Under the seat of an exhibit robot, a trunk of cables and hoses runs from an equipment tray to the figure. Something must carry it clear of the tray, which slides out below.

- The trunk is 32 mm across and lies in a rubber grommet that needs a 40 mm hole.
- Its axis is 76 mm below the seat sheet, which is 2 mm steel and is painted with its frame.
- Nothing may reach lower than 115 mm below that sheet.
- Someone handling the plugs may pull along the trunk with 100 N.
- Two places along the trunk, so 20 a year.

A flat plate across the trunk, welded by its top edge to the seat sheet, is all that the job needs. It is laser-cut from 4 mm S235 and powder-coated with the frame.

The 40 mm hole sits 76 mm below the weld and has 8 mm of steel round it. That makes the plate 56 mm wide. Its lower end is a half circle about the hole, so it reaches only 76 + 28 = 104 mm down and leaves no corner to catch a lead on the tray.

A 100 N pull along the trunk bends the plate most at the weld: 100 × 76 = 7,600 N mm on 56 × 4² / 6 = 149 mm³, or 51 MPa. That is well within the steel.

CAD program (build123d, mm):

```python
"""Cable hanger.

The origin is the hole's centre, on one face of the plate; X runs along the trunk, and Z up to the weld at 76.
SEAT_HEIGHT, FRAME_TOP (the underside of the seat sheet) and HANGER_Z (the hole's centre) are heights above the floor.
"""

import math
from build123d import *

SEAT_HEIGHT = 550
SEAT_SHEET = 2
FRAME_TOP = SEAT_HEIGHT - SEAT_SHEET
HANGER_Z = 472
HANGER_SHEET = 4
TRUNK_HOLE = 40
CUT = Mode.SUBTRACT
X = Vector(1, 0, 0)


def sin(a):
    return math.sin(math.radians(a))


def cos(a):
    return math.cos(math.radians(a))


def point(axis, level, p):
    """A point of the plane across X (y, z), Y (x, z) or Z (x, y)."""
    return Vector(level, p[0], p[1]) if axis.X else Vector(p[0], level, p[1]) if axis.Y else Vector(p[0], p[1], level)


def on(axis, level, places):
    return [point(axis, level, p) for p in places]


def facing(axis, edges):
    face = Face(Wire(edges))
    return face if face.normal_at().dot(axis) > 0 else -face


def sketch(axis, level, corners):
    """A closed outline across that axis; a corner's third number is its radius."""
    spots, ends, edges = on(axis, level, corners), [], []
    for k, p in enumerate(spots):
        r = corners[k][2] if len(corners[k]) > 2 else 0
        a, b = (spots[k - 1] - p).normalized(), (spots[(k + 1) % len(spots)] - p).normalized()
        half = a.get_angle(b) / 2
        run = r * cos(half) / sin(half)
        ends.append((p + a * run, p + (a + b).normalized() * (r / sin(half) - r) if r else None, p + b * run))
    for (start, middle, end), after in zip(ends, ends[1:] + ends[:1]):
        if middle is not None:
            edges.append(Edge.make_three_point_arc(start, middle, end))
        if (after[0] - end).length > 1e-6:
            edges.append(Edge.make_line(end, after[0]))
    return facing(axis, edges)


def rod(d, start, along, length):
    return Solid.make_cylinder(d / 2, length, Plane(Vector(start), z_dir=along))


def holes(d, places, along, depth):
    add([rod(d, p, along, depth) for p in places], mode=CUT)


half = TRUNK_HOLE / 2 + 8
with BuildPart() as piece:
    extrude(sketch(X, 0, [(-half, FRAME_TOP - HANGER_Z), (-half, -half, half), (half, -half, half), (half, FRAME_TOP - HANGER_Z)]), HANGER_SHEET)
    holes(TRUNK_HOLE, [(0, 0, 0)], X, HANGER_SHEET)

result = piece.part
```
